Two jaws slide in opposite directions in this turning head. Datum: its axis and underside; mm.

- Each jaw: slider from y 5.3 to 11.45, z 3.35 to 20; lugs from y 2.65 to 14.1, z 5.55 to 15.45. Travel is ±8.75 along x. The second jaw is turned 180 deg.
- A pinion 7.3 across drives both racks up to z 15.3; its 3.96 end journal reaches z 17.9.
- Spindle below: 20 across, top face z -1; four M2 at (±3.77,±7.40), two 2 mm dowels at (±8,0). The pinion's bearing, 12 across, lies flush in that face; its outer ring must be kept in, its inner ring must turn free. A second bearing's inner ring at z -2.5 must be held down; a wave washer presses that bearing's outer ring down with 58 N. The fixed cover's hole is 25 across, its top face z -1.
- Stop plates 8.5 x 17 x 1, centred at z 10.5, outer faces x ±20, two M2 12 apart.
- Turning circle at most 46.
- 100 N grip at fingers 20 long; 100 N push; 2.1 N m twist.
- 1,500 a year; dry indoor air.

The grip acts 29.5 mm above the racks, so each jaw tries to tip with 100 x 29.5 = 2,950 N mm. Stepped ways take this: the lugs run in grooves 10 mm high, under cheek lips 4 mm thick. I mill the head from 6061-T6 and finish both ways in one clamping so that they stay parallel. Hard anodising gives the sliding faces a wear surface; the register, dowel holes and threads are masked. The bore for the pinion's end journal is coated too, since bare 6061 would gall on the steel: reamed to 4.025 mm, it closes to 4 mm under a layer 0.025 mm thick.

The middle rail is 10.5 mm wide, narrowed to a 4.8 mm web between the racks, so the pinion's teeth stand out on both sides. Below, a 22.4 mm boss passes the cover's hole and shuts the bearing ring in, while its 20.04 mm recess centres and seats on the spindle. A ring may be 0.12 mm under width, which leaves a gap below the boss; the wave washer's 58 N, passed on through the balls, still holds it down. The M2 heads sink into the way floors, leaving 2 mm under each. The groove edges are broken to clear the jaws' inside corners. The outline is a 41 mm circle, flatted to 40 x 39.

CAD program (CadQuery, mm):

```python
"""Head. Two stepped ways between the cheeks and the middle rail, run with PTFE grease. z = 0 is the underside."""

import math
import cadquery as cq

BODY_TOP = 138
EDGE = 0.3
PITCH = {2: 0.4, 2.5: 0.45, 3: 0.5, 4: 0.7}  # ISO 261, coarse
SCREW_M, SCREW_HOLE, SCREW_SINK_D, SCREW_SINK = 2, 2.2, 4.2, 2.2
PIN_SLIP_D = 2.05
TAP_LEAD = 0.15  # countersink of a thread's mouth
HEAD_D, HEAD_LENGTH, HEAD_WIDTH = 41, 40, 39
HEAD_Z = 139
HEAD_TOP = 158.5
HEAD_CHAMFER = 0.4
RAIL_HALF, CHEEK_Y, WAY_FLOOR = 5.25, 11.5, 142.2
GROOVE_Z0, GROOVE_Z1, GROOVE_OUT = 144.5, 154.5, 14.5
WEB_HALF = 2.4
FINGER_Y = 8
PLATE_W, PLATE_H, PLATE_T, PLATE_R, PLATE_PLAY = 8.5, 17, 1, 1, 0.15
PLATE_SCREW_GAP = 12
PLATE_THREAD = 4.7
GROOVE_MID = (GROOVE_Z0 + GROOVE_Z1) / 2
WAY_EDGES = [(y, z) for y in (RAIL_HALF, CHEEK_Y) for z in (GROOVE_Z0, GROOVE_Z1)]
MAIN_BEARING = (20, 27, 4)  # 6704ZZ
UPPER_BEARING_Z = 132.5
PILOT_PLAY = 0.04
HEAD_BOSS_Z = UPPER_BEARING_Z + MAIN_BEARING[2]
HEAD_BOSS_D, HEAD_RELIEF = 22.4, (10.4, 0.3)
HEAD_PCD_R = 8.3
HEAD_SCREW_ANGLE = 27
HEAD_PIN_X, HEAD_PIN_DEPTH = 8, 3.2
HEAD_SCREWS = [(i * HEAD_PCD_R * math.sin(math.radians(HEAD_SCREW_ANGLE)), j * HEAD_PCD_R * math.cos(math.radians(HEAD_SCREW_ANGLE))) for i in (1, -1) for j in (1, -1)]
HEAD_PINS = [(HEAD_PIN_X, 0), (-HEAD_PIN_X, 0)]
PINION_POCKET_D = 7.7
TIP_BORE = 4
TIP_JOURNAL_L = 2.4


def pilot_depth(m, depth):
    """The tap drill runs on under a blind thread."""
    return round(depth + 1.5 * PITCH[m] + 0.1, 2)


z = lambda height: height - HEAD_Z

head = (
    cq.Workplane("XY")
    .circle(HEAD_D / 2)
    .extrude(z(HEAD_TOP))
    .intersect(cq.Workplane("XY").rect(HEAD_LENGTH, HEAD_WIDTH).extrude(z(HEAD_TOP)))
)
ways = (
    cq.Workplane("XY", origin=(0, 0, z(WAY_FLOOR)))
    .pushPoints([(0, s * (RAIL_HALF + CHEEK_Y) / 2) for s in (1, -1)])
    .rect(2 * HEAD_D, CHEEK_Y - RAIL_HALF)
    .extrude(HEAD_D)
)
head = head.cut(ways)
head = head.faces(">Z").edges().filter(lambda e: abs(e.Center().y) > FINGER_Y).chamfer(HEAD_CHAMFER)

grooves = (
    cq.Workplane("XY", origin=(0, 0, z(GROOVE_MID)))
    .pushPoints([(0, s * (WEB_HALF + GROOVE_OUT) / 2) for s in (1, -1)])
    .box(2 * HEAD_D, GROOVE_OUT - WEB_HALF, GROOVE_Z1 - GROOVE_Z0)
)
# the grooves' edges are broken: they clear the jaws' corners and hold grease
broken_edges = (
    cq.Workplane("YZ")
    .pushPoints([(s * y, z(height)) for s in (1, -1) for y, height in WAY_EDGES])
    .polygon(4, 2 * EDGE)
    .extrude(HEAD_D, both=True)
)
head = head.cut(grooves).cut(broken_edges)

# the boss shuts the upper bearing's inner ring in, and its recess sits on the spindle
head = head.union(cq.Workplane("XY").circle(HEAD_BOSS_D / 2).extrude(z(HEAD_BOSS_Z)))
recess_r = (MAIN_BEARING[0] + PILOT_PLAY) / 2
relief_top = BODY_TOP + HEAD_RELIEF[1]
tip_top = GROOVE_Z1 + TIP_JOURNAL_L + EDGE
bore = (
    cq.Workplane("XZ")
    .polyline([
        (0, z(HEAD_BOSS_Z)),
        (recess_r + EDGE, z(HEAD_BOSS_Z)),
        (recess_r, z(HEAD_BOSS_Z + EDGE)),
        (recess_r, z(BODY_TOP)),
        (HEAD_RELIEF[0] / 2, z(BODY_TOP)),
        (HEAD_RELIEF[0] / 2, z(relief_top)),
        (PINION_POCKET_D / 2, z(relief_top)),
        (PINION_POCKET_D / 2, z(GROOVE_Z1)),
        (TIP_BORE / 2, z(GROOVE_Z1)),
        (TIP_BORE / 2, z(tip_top)),
        (0, z(tip_top)),
    ])
    .close()
    .revolve(360, (0, 0), (0, 1))
)
head = head.cut(bore)

underside = cq.Plane(origin=(0, 0, z(BODY_TOP)), xDir=(1, 0, 0), normal=(0, 0, -1))
head = (
    head.copyWorkplane(cq.Workplane(underside))
    .pushPoints(HEAD_PINS)
    .cskHole(PIN_SLIP_D, PIN_SLIP_D + 2 * TAP_LEAD, 90, depth=HEAD_PIN_DEPTH)
)
head = (
    head.copyWorkplane(cq.Workplane("XY", origin=(0, 0, z(WAY_FLOOR))))
    .pushPoints(HEAD_SCREWS)
    .cboreHole(SCREW_HOLE, SCREW_SINK_D, SCREW_SINK, depth=WAY_FLOOR - BODY_TOP)
)

for s in (1, -1):
    seat = cq.Plane(origin=(s * (HEAD_LENGTH / 2 - PLATE_T), 0, z(GROOVE_MID)), xDir=(0, 1, 0), normal=(s, 0, 0))
    plate = (
        cq.Workplane(seat)
        .rect(PLATE_W + PLATE_PLAY, PLATE_H + PLATE_PLAY)
        .extrude(PLATE_T)
        .edges("|X")
        .fillet(PLATE_R + PLATE_PLAY / 2)
    )
    head = (
        head.cut(plate)
        .copyWorkplane(cq.Workplane(seat))
        .rarray(1, PLATE_SCREW_GAP, 1, 2)
        .cskHole(SCREW_M, SCREW_M + 2 * EDGE, 90, depth=PLATE_THREAD)
        .copyWorkplane(cq.Workplane(seat))
        .rarray(1, PLATE_SCREW_GAP, 1, 2)
        .hole(SCREW_M - PITCH[SCREW_M], depth=pilot_depth(SCREW_M, PLATE_THREAD))
    )

result = head
```
